Two insulating tubes, stacked end to end, form the wall of a vacuum interrupter. One design serves for both.

The open interrupter must hold a 185 kV impulse, about half of it on each tube. The vessel is brazed in a vacuum furnace and must stay tight for life.

Measured about the common axis:
- Metal lid at the outer end: a 2 mm rim on a mean Ø117
- Vapour shield at the inner end: a flange out to Ø122, 1 mm thick for each tube, and inside the tube a cylinder of Ø104
- Outside: a ribbed silicone jacket, which adds 9 mm to the radius and needs 8 mm of cooling air within a Ø160 bore
- Between the two lids: at most 260 mm

The contact springs don't load the tubes; the air outside does, with 0.1 MPa. 2400 a year.

A ceramic insulates, survives the brazing furnace and holds a vacuum for decades. Alumina is pressed isostatically and fired, then its ends are ground and metallised for the braze.

The neighbours leave little room in diameter. The cooling air limits the outside to 160 − 2 × (8 + 9) = 126 mm, and Ø125 is used. A bore of Ø109 passes the Ø104 shield with 2.5 mm all round.

That gives a wall of 8 mm. After the 1 mm chamfers, which keep the brittle edges from chipping, a flat land from Ø111 to Ø123 remains. It seats the lid's rim with 2 mm on either side, and the shield's flange right out to its edge. The air presses the wall with only 0.1 × 62.5 / 8 ≈ 0.8 MPa.

Each tube is 125 mm long, so the pair with its flanges takes 252 mm. Half the impulse is then 92.5 / 125 = 0.74 kV/mm along the surface, which the jacket covers.

CAD program (CadQuery, mm):

```python
"""Ceramic."""

import cadquery as cq

bottle_d = 125
bottle_bore = 109
ceramic_l = 125

result = (
    cq.Workplane("XY")
    .circle(bottle_d / 2)
    .circle(bottle_bore / 2)
    .extrude(ceramic_l)
    .edges("%CIRCLE")
    .chamfer(1)
)
```
